A mains cord enters the head of a class II vacuum cleaner. This piece holds it fast, so that a pull outside never reaches the wires' connections.

Heights are from the cord's centre line:
- Cord: PVC sheath, 6.5 mm across, lying on a plastic saddle rib whose top is 2.7 mm below the centre line.
- Two round bosses, 7.1 mm across at the top and 18 mm apart, stand one on each side of the cord. Their tops are 2.7 mm above the centre line.
- Each boss takes a 3.5 x 16 mm thread-forming screw, with a hole 17 mm deep and a head 6.7 mm across.

The cord must stand a pull of 100 N. The piece touches the sheath, so it may not cut it or conduct. Yearly need: 60,000.

With a friction of 0.4 on two faces, a 100 N pull needs a grip of about 125 N. The clamp is a small bar that bridges the two bosses and bends under that grip.

It is moulded in PA6, which insulates and is tough. The bar is 27 x 9 mm and 4 mm thick. Taken as a beam over the 18 mm between the screws, it sees 125 x 18/4 / (9 x 4²/6) = 23 MPa, or 24 MPa with its lower edges rounded, which PA6 carries.

Its flat underside lands on the bosses and leaves 5.4 mm for the 6.5 mm cord. The squeeze of 1.1 mm is thus set by the parts and not by the screwdriver. The grip that this gives still has to be tested with the real cord.

Two 3.9 mm holes clear the screws. The screws reach 12 mm into the bosses. The ends are rounded with 4 mm radii, and with all draft one way the mould needs no slides.

The two long edges of the underside press on the sheath. The cord climbs from here to its opening in the wall, 30 mm higher, so a pull drags it against the outer edge. Square edges could cut it, so the underside is rounded to 1 mm all round, with the mould parting just above the rounding.

The part in CadQuery (millimetres):

```python
"""Cord clamp. Its underside is at z = 0, 2.7 mm above the cord's centre line; the cord runs along x."""

import cadquery as cq

DRAFT = 0.7
SMALL_SCREW = 3.5
CLAMP_PITCH = 18
CLAMP_T = 4
EDGE_R = 1  # of the underside, so that it doesn't cut the cord's sheath

profile = cq.Sketch().rect(9, CLAMP_PITCH + 9).vertices().fillet(4).reset()

clamp = (
    cq.Workplane("XY")
    .placeSketch(profile)
    .extrude(CLAMP_T, taper=DRAFT)
    .faces("<Z")
    .edges()
    .fillet(EDGE_R)
    .pushPoints([(0, -CLAMP_PITCH / 2), (0, CLAMP_PITCH / 2)])
    .circle((SMALL_SCREW + 0.4) / 2)
    .cutBlind(CLAMP_T, taper=-DRAFT)
)

result = clamp
```
